Ballast for a truck's motor bay: fill a height of 200 with four equal layers, 480 pieces a year. We need at least 150 kg in all, and no piece over 50 kg.

Datum is the drive motor's vertical axis, x forward and y left. The motor is lowered in from above, and its flange lugs reach radius 148. A second motor with a flange 110 square stands at y = 180.

A wall face lies at y = −200 and another at y = 310. A tank begins at x = 230. The rear door's inner face comes no nearer than x = −187, and its left corner is rounded to radius 152 about x = −35, y = 165. A 6 mm cable drops through that corner at x = −156, y = 232.

Air from the door's vents must reach the drive motor over a width of at least 120. The layers rest on a steel deck and stay for life.

Mass in a crooked space is the whole task, so I cut slabs from 50 mm S235 plate by plasma and weld them in. Strength does not matter, and four layers fill the 200 exactly.

The outline follows the bay. It runs from the right wall to 3 short of the left one, stops 10 before the tank and keeps 7 off the door. At the rear left the curve ends in a flat, which leaves about 7 beside the cable.

A round well of radius 155 lets the drive motor's lugs pass with 7 to spare. A square well of 130 clears the second flange by 10 all round. The two wells run into each other, so no thin web is left between them. A channel 140 wide opens the round well to the rear for the cooling air.

What remains is about 0.105 m² of steel. Each slab weighs about 41.3 kg, and the stack about 165 kg.

The gap of 3 at the left wall is there for the cut. The walls stand 510 apart, and a plasma cut this thick can stray by about 2, so a slab of the full 510 might jam or hold a wall off. The left edge therefore lies at y = 307, which costs about 0.3 kg a slab.

The model, in FreeCAD:

```python
"""Bay weight. Here the drive motor's axis stands at x = 0, y = 230, and z = 0 is the slab's underside."""

import math
import FreeCAD as App
import Part
from FreeCAD import Vector

HALF, WALL = 550, 10
INNER = HALF - WALL
SEAM_X = -20
CORNER_R = 155
CORNER_LEAD = 15
PARTITION_Y = 20
SLAB = 50
MOTOR_WELL_R = 155
BAY_WEIGHT_REAR = -180
BAY_CORNER_R = 145
STEERING_WELL = 65
AIR_WAY = 70
WALL_PLAY = 3                                      # at the left wall, as a plasma cut strays by about 2
DRIVE_Y = 230
DRIVE_FRONT = 220
MODULE = 3
RING_TEETH = 100
PINION_TEETH = 20
PINION_Y = DRIVE_Y + MODULE * (RING_TEETH + PINION_TEETH) / 2
FAR = 3000


def polar(r, turn, centre=(0, 0)):
    return Vector(centre[0] + r * math.cos(math.radians(turn)), centre[1] + r * math.sin(math.radians(turn)), 0)


CORNER_CENTRE = (SEAM_X - CORNER_LEAD, HALF - CORNER_R)


def bay_corner():
    """The rear left corner of the motor bay, 7 inside the door; a flat leaves a way down for the cable."""
    first, middle, last = [polar(BAY_CORNER_R, turn, CORNER_CENTRE) for turn in (90, 107.5, 125)]
    return [
        Part.makeLine(Vector(SEAM_X, INNER, 0), first),
        Part.Arc(first, middle, last).toShape(),
        Part.makeLine(last, Vector(BAY_WEIGHT_REAR, CORNER_CENTRE[1], 0)),
    ]


def motor_wells():
    drive = Part.makeCylinder(MOTOR_WELL_R, SLAB, Vector(0, DRIVE_Y, 0))
    steering = Part.makeBox(2 * STEERING_WELL, 2 * STEERING_WELL, SLAB,
                            Vector(-STEERING_WELL, PINION_Y - STEERING_WELL, 0))
    upright = [e for e in steering.Edges if e.BoundBox.ZLength > SLAB / 2]
    return [drive, steering.makeFillet(10, upright)]


right = PARTITION_Y + WALL
sides = Part.makePolygon([
    Vector(BAY_WEIGHT_REAR, CORNER_CENTRE[1], 0),
    Vector(BAY_WEIGHT_REAR, right, 0),
    Vector(DRIVE_FRONT, right, 0),
    Vector(DRIVE_FRONT, INNER, 0),
    Vector(SEAM_X, INNER, 0),
])
part = Part.Face(Part.Wire(bay_corner() + sides.Edges)).extrude(Vector(0, 0, SLAB))
for well in motor_wells():
    part = part.cut(well)
part = part.cut(Part.makeBox(FAR, 2 * AIR_WAY, SLAB, Vector(-FAR, DRIVE_Y - AIR_WAY, 0)))
part = part.cut(Part.makeBox(2 * FAR, FAR, SLAB, Vector(-FAR, INNER - WALL_PLAY, 0)))

result = part.removeSplitter()
Part.show(result)
```
